- Bearing for a small suspension arm that swings 26 degrees. An M4 screw fixes it to a chassis wall, and tightening the screw must not clamp the arm.
- Stack, outward from the wall's face: a thrust washer 1 mm thick with an 8.4 mm bore, the steel arm 2 mm thick with a reamed 6.00 mm hole, and a thrust washer 0.5 mm thick with a 6.1 mm bore. Then comes a plain 9 mm steel washer under the screw's head.
- The arm needs 0.2 mm of end play.
- The wall is 2 mm aluminium with a 4.3 mm hole.
- Radial load: about 180 N in a knock that drives the arm onto its stop, otherwise under 35 N.
- Greased at assembly, dusty surroundings, 8,000 a year.

The screw has to clamp something other than the arm, so the bush takes its whole force and is made longer than the stack. The parts add up to 1 + 2 + 0.5 = 3.5 mm, and 0.2 of play makes the bush 3.7 mm long.

The journal is 5.95 mm in the arm's 6.00 hole, which leaves room for grease. A knock presses on it with 180 / (5.95 x 2) = 15 MPa, which brass bears easily. Brass also runs well against steel and turns fast, so the bush is turned, drilled and parted from bar in one chucking.

A foot, 8 mm across, spreads the clamping force on the soft aluminium. Round the 4.3 mm hole it gives 36 mm² of seat, against 13 for the bare journal. It is 0.8 mm thick, so it stays inside the first washer and can't touch the arm. The bore is 4.1 mm, and the outer end has a 0.2 mm chamfer.

The part in build123d (millimetres):

```python
"""Pivot bush. The pivot screw clamps the bush, not the arm or its thrust washers. The journal is greased."""

from build123d import *

SHEET = 2
SLEEVE_BORE = 4.1
THRUST_T = 1
GLIDE_T = 0.5
ARM_PLAY = 0.2
BUSH_D = 5.95
BUSH_FOOT_D = 8
BUSH_FOOT_T = 0.8
BUSH_L = THRUST_T + SHEET + GLIDE_T + ARM_PLAY
UP = (Align.CENTER, Align.CENTER, Align.MIN)

with BuildPart() as bush:
    Cylinder(BUSH_FOOT_D / 2, BUSH_FOOT_T, align=UP)
    Cylinder(BUSH_D / 2, BUSH_L, align=UP)
    chamfer(bush.edges().sort_by(Axis.Z)[-1], 0.2)
    Hole(SLEEVE_BORE / 2)

result = bush.part
```
